Cables rise through the centre of a robot's turning column and twist over a free length. At its top they must be gripped, turned over and led down again. Design the support. x is forward and y to the left of the column's axis; heights are from the floor.

- Mounting: an upright pad facing backward at x = 132 mm, height 730 to 810 mm, with two M8 threads at y = −26 mm, heights 745 and 795 mm.
- Upper cable clamp: height 1,030 mm, on the right side of the support, with the cables within 25 mm of the axis.
- Lower clamp: x = 80 mm, height 770 mm, on the left side.
- Both clamps hold an upright 27 mm harness, its middle 25.5 mm off the face they sit on, and are fixed by one M8 screw from behind.
- The cables may tug sideways with 100 N at the upper clamp.

The pad faces backward and the clamps need a face that looks sideways, so one quarter bend joins the two. The bracket is 6 mm S355, cut by laser, bent on a 10 mm inner radius and zinc plated.

The foot is 80 mm high and takes both screws. From the bend, a flat leg leans back over the column's axis and rises to 1,048 mm. One clamp sits on each side of it, so the harness goes up on the right, over the top and down on the left.

The leg tapers from 69 mm at the foot's top to about 36 mm at its end. A tug of 100 N, 220 mm up, gives 22 N m across the thin way, or 53 MPa at the wide end. Its outline has rounded corners where the harness turns over.

The model, in OpenSCAD:

```openscad
// Axis bracket.

$fn = 96;

M8_CLEAR = 9;
SHEET = 6;
BEND_RADIUS = 10;
BEND = BEND_RADIUS + SHEET;
MAST_X = 132;
MAST_Y = 9;
MAST_FOOT_Z = [730, 810];
MAST_TOP = 1030;
MAST_SCREWS = [for (z = [745, 795]) [MAST_X, -26, z]];
MAST_LEG = [[MAST_X - BEND, MAST_FOOT_Z[0]], [MAST_X - BEND, MAST_FOOT_Z[1]], [72, MAST_FOOT_Z[1], 15],
            [18, MAST_TOP + 18, 8], [-18, MAST_TOP + 18, 8], [10, MAST_FOOT_Z[0], 15]];
MAST_CLAMPS = [[0, MAST_Y - SHEET, MAST_TOP], [80, MAST_Y, 770]];
LAP = 1; // the bend runs this far into the leg

function xy(p) = [p[0], p[1]];
function unit(v) = v / norm(v);

// The points of an arc of radius r at a corner, between the directions back and on.
function arc(at, back, on, r, steps = 24) =
    let (half = acos(back * on) / 2,
         inward = unit(back + on),
         centre = at + inward * r / sin(half),
         middle = atan2(-inward[1], -inward[0]),
         turn = sign(cross(on, back)) * (90 - half))
    [for (i = [0 : steps])
        let (a = middle + turn * (2 * i / steps - 1))
        centre + r * [cos(a), sin(a)]];

// A face through corners, each rounded by its third number.
module outline(points) {
    n = len(points);
    polygon([for (i = [0 : n - 1])
        let (at = xy(points[i]),
             back = unit(xy(points[(i + n - 1) % n]) - at),
             on = unit(xy(points[(i + 1) % n]) - at))
        each len(points[i]) == 2 ? [at] : arc(at, back, on, points[i][2])]);
}

// A quarter bend of sheet, from +x to +y.
module bend() {
    intersection() {
        difference() {
            circle(r = BEND);
            circle(r = BEND_RADIUS);
        }
        square(BEND);
    }
    translate([-LAP, BEND_RADIUS])
        square([LAP, SHEET]);
}

module punched(places, d, turn) {
    for (place = places)
        translate(place)
            rotate(turn)
                cylinder(d = d, h = 4 * SHEET, center = true);
}

module bracket() {
    difference() {
        union() {
            translate([0, 0, MAST_FOOT_Z[0]])
                linear_extrude(MAST_FOOT_Z[1] - MAST_FOOT_Z[0]) {
                    translate([MAST_X - SHEET, MAST_Y - 60])
                        square([SHEET, 60 - BEND]);
                    translate([MAST_X - BEND, MAST_Y - BEND])
                        bend();
                }
            translate([0, MAST_Y, 0])
                rotate([90, 0, 0])
                    linear_extrude(SHEET)
                        outline(MAST_LEG);
        }
        punched(MAST_SCREWS, M8_CLEAR, [0, 90, 0]);
        punched(MAST_CLAMPS, M8_CLEAR, [90, 0, 0]);
    }
}

bracket();
```
